Each finger of a robot hand closes when a small servo winds in its tendon, a braided line 0.6 mm thick, and this part does the winding. It sits on the servo's 4.8 mm output spline with 21 teeth, starting 1 mm from the case, and is held by a central M2 screw. It must take in 30 mm of line within the servo's 360° of travel. The servo gives 0.15 N m rated and 0.45 N m at stall, and the finger needs a pull of about 30 N. The forearm's cover leaves about 11 mm beyond the servo's case for the part and its screw head. It runs dry, indoors. With ten to a robot, 300 are needed a year.

Pull asks for a small core and travel for a large one. With a 9.5 mm core the line's centre runs at 5.05 mm, so one turn takes in 31.7 mm, just over the 30 mm needed. The pull is then 0.15/0.00505 = 30 N, and 89 N at stall.

I turn it from acetal rod, which is light, runs dry and broaches cleanly for the spline. Two flanges of 13 mm, each 1 mm thick, leave a groove 4 mm wide. That holds the working turn and two dead turns, whose friction takes load off the knot. The line is knotted through a 0.9 mm hole in the outer flange.

The broached socket is 2.7 mm deep. Beyond it, a 3 mm floor with a 2.2 mm hole takes the M2 screw. The part is 6 mm long and ends 7 mm from the case, so the screw's head also fits under the cover.

The part in FreeCAD (millimetres):

```python
"""Spool."""

import FreeCAD as App
import Part
from FreeCAD import Vector

MICRO_SPLINE, SPLINE_ROOT, SPLINE_TEETH, SPLINE_DEPTH = 4.8, 4.3, 21, 2.7  # the 21-tooth spline of micro servos
SPOOL = (13, 9.5)
SPOOL_SPAN = (1, 7)
SPLINE_TOP = 4
ANCHOR_D = 0.9
X = Vector(1, 0, 0)
Z = Vector(0, 0, 1)


def rod(d, start, way, length):
    return Part.makeCylinder(d / 2, length, start, way)


def contour(*corners):
    """Points (diameter, z) of a turned outline; a third number chamfers that corner."""
    points = []
    for k, (d, z, *size) in enumerate(corners):
        if size:
            for other in (corners[k - 1], corners[(k + 1) % len(corners)]):
                way = Vector((other[0] - d) / 2, other[1] - z, 0)
                way.normalize()
                points.append((d + 2 * size[0] * way.x, z + size[0] * way.y))
        else:
            points.append((d, z))
    return points


def polygon_face(points):
    return Part.Face(Part.makePolygon(points + points[:1]))


def turned(points):
    return polygon_face([Vector(d / 2, 0, z) for d, z in points])


def serration(play):
    """Section of a micro servo's output."""
    points = []
    for k in range(2 * SPLINE_TEETH):
        radius = ((MICRO_SPLINE, SPLINE_ROOT)[k % 2] + play) / 2
        points.append(App.Rotation(Z, 180 * k / SPLINE_TEETH).multVec(X * radius))
    return points


def spline_socket():
    """Broached for the micro servo's output."""
    section = polygon_face([p + Z * SPOOL_SPAN[0] for p in serration(0.04)])
    return section.extrude(Z * SPLINE_DEPTH)


def spool_profile():
    (rim, core), (low, high), socket = SPOOL, SPOOL_SPAN, SPLINE_ROOT
    return contour((socket, low, 0.3), (rim, low), (rim, low + 1), (core, low + 1), (core, high - 1), (rim, high - 1), (rim, high), (2.2, high), (2.2, SPLINE_TOP), (socket, SPLINE_TOP))


def tendon_anchor():
    return Vector(SPOOL[1] / 2 + 0.5, 0, SPOOL_SPAN[1])


def make_spool():
    spool = turned(spool_profile()).revolve(Vector(0, 0, 0), Z, 360)
    spool = spool.cut(spline_socket())
    return spool.cut(rod(ANCHOR_D, tendon_anchor(), Vector(0, 0, -1), 1))  # the tendon is knotted here, after two dead turns


result = make_spool()
Part.show(result)
```
